The hub turns on a fixed upright axle and joins a tool disc below to an indexing wheel above. Heights count from the tool disc's upper face.

- Bearings: two sealed 6208, 80 mm outside and 18 wide, at 10 to 28 and 70 to 88.
- Tool disc: 12 mm thick, 100 mm bore, hung under the hub.
- Indexing wheel: 12 mm thick, 100 mm bore, underside at 72.
- Both have six M8 screws on a 132 mm circle and an 8 mm dowel on the same circle, 30° from a screw.
- A 58 mm locknut fills 1 to 10 under the lower bearing. An 85 x 10 mm end cap must close the mouth below it, from -10 to 0.

Tools on one side tilt the hub with 123 N m, and indexing turns it with up to 97 N m. Coolant comes from below. 500 a year.

The bearings are 60 mm apart, so the tilt puts 123 / 0.06 = 2 kN on each, and the hub only has to be stiff. Grey iron is, and a sand casting with cores for bore and waist saves turning a 160 mm bar down to 100.

Two flanges, 160 mm across and 15 mm thick, carry disc and wheel. Each has its M8 threads and its dowel hole. The waist between them is 100 mm. Spigots of 99.95 mm centre both plates, so the screws only clamp.

Inside, a 72 mm land separates the bearing seats and sets their distance. It leaves a 14 mm wall at the waist, and the lower seat leaves 10 mm there. Below the lower seat the bore opens to 82 mm round the locknut, then to 85 mm for the cap, which keeps coolant from the bearings. The seats are turned to 79.97 mm, a light press on the outer rings.

The model, in build123d:

```python
"""Drum hub. Runs on two sealed bearings, with a cap in its mouth, the tool disc under it and the Geneva wheel on top. The tool disc's upper face is z = 14."""

from functools import cache
from itertools import product as pairings
from math import cos, radians, sin
from build123d import *

def polar(radius, angle, centre=(0, 0)):
    return (centre[0] + radius * cos(radians(angle)), centre[1] + radius * sin(radians(angle)))


def circle_of(radius, count, start=0, centre=(0, 0)):
    return [polar(radius, start + k * 360 / count, centre) for k in range(count)]


DRAFT, STOCK = 1, 3  # degrees from the parting; what is machined off
CAST_EDGE = 3
CAST_ROOT = 5
LEAD_IN = 1  # chamfer at the mouth of a bore
SEAT_GRIP = 0.03  # an outer ring's seat is so much under size
DISC_Z = 2
DISC = 12
FORK_Z = DISC_Z + DISC
DRUM_BEARING = (40, 80, 18)  # 6208-2RS
DRUM_BEARING_Z = (24, 84)
HUB_D, HUB_FLANGE_D, HUB_FLANGE, HUB_PCD = 100, 160, 15, 132
HUB_CAP_D, HUB_CAP = 85, 10  # shuts the hub's mouth against coolant and chips
GENEVA_Z = 86
DOWEL_SEAT_D = 7.98
CUT = Mode.SUBTRACT


def outline(points, corner=0):
    with BuildSketch(mode=Mode.PRIVATE) as sketch:
        with BuildLine():
            if corner:
                FilletPolyline(*points, radius=corner, close=True)
            else:
                Polyline(*points, close=True)
        make_face()
    return sketch.sketch


def creases(part):
    """Each sharp edge, with the normals of its two faces."""
    normals = {}
    for face in part.faces():
        for edge in face.edges():
            normals.setdefault(edge, []).append(face.normal_at(edge @ 0.5))
    return {edge: pair for edge, pair in normals.items() if len(pair) == 2 and pair[0].get_angle(pair[1]) > 5}


def roots(part):
    """The sharp inside corners."""
    return [edge for edge, (a, b) in creases(part).items() if part.is_inside(edge @ 0.5 + (a - b).normalized() * 0.2)]


def drawn(sketch, wide, *ends, mode=Mode.ADD, plane=Plane.XY, edge=0, floor=0, angle=DRAFT):
    """A cast shape, widest at one level and drafted toward each end. edge rounds all its edges, floor only those at its ends."""
    with BuildPart(mode=Mode.PRIVATE) as body:
        for face, end in pairings((Sketch() + sketch).faces(), ends):
            with BuildPart() as half:
                extrude(face, amount=abs(end - wide), dir=(0, 0, end - wide))
                draft([wall for wall in half.faces() if abs(wall.normal_at().Z) < 0.01], Plane.XY if end > wide else Plane.YX, angle)
                if floor:
                    fillet(half.edges().group_by(Axis.Z)[-1 if end > wide else 0], floor)
        if edge:
            fillet(list(creases(body.part)), edge)
    add(body.part.moved(plane.offset(wide).location), mode=mode)


def disc(centre, d):
    with BuildSketch(mode=Mode.PRIVATE) as sketch:
        with Locations(centre):
            Circle(d / 2)
    return sketch.sketch


def rounds(places, d, low, high, mode=Mode.ADD, plane=Plane.XY):
    with Locations(*[plane.offset(low).location * Pos(*place) for place in places]):
        Cylinder(d / 2, high - low, align=(Align.CENTER, Align.CENTER, Align.MIN), mode=mode)


def holes(places, d, low, high, plane=Plane.XY):
    rounds(places, d, low, high, CUT, plane)


def turned(profile, mode=Mode.ADD):
    """A body of revolution about z, from (radius, z) points."""
    revolve(Plane.XZ * outline(profile), Axis.Z, mode=mode)


AXIS = [(0, 0)]
DOWEL_DEPTH = 10  # half of the pin
HUB_BOLTS, HUB_DOWEL = circle_of(HUB_PCD / 2, 6), polar(HUB_PCD / 2, 30)
AXLE_SHOULDER = DRUM_BEARING_Z[1] + DRUM_BEARING[2]
HUB_FOOT, HUB_TOP, HUB_LAND_D = DISC_Z + 2, AXLE_SHOULDER, 72
HUB_SEAT_D, HUB_SPIGOT_D = DRUM_BEARING[1] - SEAT_GRIP, HUB_D - 0.05
HUB_WAIST = (FORK_Z + HUB_FLANGE, GENEVA_Z - HUB_FLANGE)


@cache
def hub_casting():
    """Parted under its upper flange; one core forms the bore and a split ring the waist."""
    with BuildPart() as casting:
        rounds(AXIS, HUB_D, *HUB_WAIST)
        for inner, face, end, way in ((HUB_WAIST[0], FORK_Z, HUB_FOOT, -1), (HUB_WAIST[1], GENEVA_Z, HUB_TOP, 1)):
            drawn(disc((0, 0), HUB_FLANGE_D + 2 * STOCK), inner, face + way * STOCK)
            drawn(disc((0, 0), HUB_D + 2 * STOCK), face + way * STOCK, end + way * STOCK)
        fillet([edge for edge in roots(casting.part) if FORK_Z < edge.center().Z < GENEVA_Z], CAST_ROOT)
        fillet(roots(casting.part), CAST_EDGE)
        holes(AXIS, HUB_LAND_D - 2 * STOCK, HUB_FOOT - STOCK, HUB_TOP + STOCK)
    return casting.part


seat, land, spigot, flange, mouth = HUB_SEAT_D / 2, HUB_LAND_D / 2, HUB_SPIGOT_D / 2, HUB_FLANGE_D / 2, HUB_CAP_D / 2
lower, upper = DRUM_BEARING_Z[0] + DRUM_BEARING[2], DRUM_BEARING_Z[1]
with BuildPart() as hub:
    add(hub_casting())
    turned([(mouth + LEAD_IN, HUB_FOOT), (spigot - 1, HUB_FOOT), (spigot, HUB_FOOT + 1), (spigot, FORK_Z), (flange - 0.5, FORK_Z), (flange, FORK_Z + 0.5), (flange, GENEVA_Z - 0.5), (flange - 0.5, GENEVA_Z),
            (spigot, GENEVA_Z), (spigot, HUB_TOP - 1), (spigot - 1, HUB_TOP), (seat + LEAD_IN, HUB_TOP), (seat, HUB_TOP - LEAD_IN), (seat, upper), (land, upper), (land, lower), (seat, lower),
            (seat, DRUM_BEARING_Z[0]), (seat + 1, DRUM_BEARING_Z[0] - 2), (seat + 1, HUB_FOOT + HUB_CAP), (mouth, HUB_FOOT + HUB_CAP), (mouth, HUB_FOOT + LEAD_IN)], Mode.INTERSECT)
    for face, way in ((FORK_Z, 1), (GENEVA_Z, -1)):
        holes(HUB_BOLTS, 8, *sorted((face, face + way * HUB_FLANGE)))
        holes([HUB_DOWEL], DOWEL_SEAT_D, *sorted((face, face + way * DOWEL_DEPTH)))

result = hub.part
```
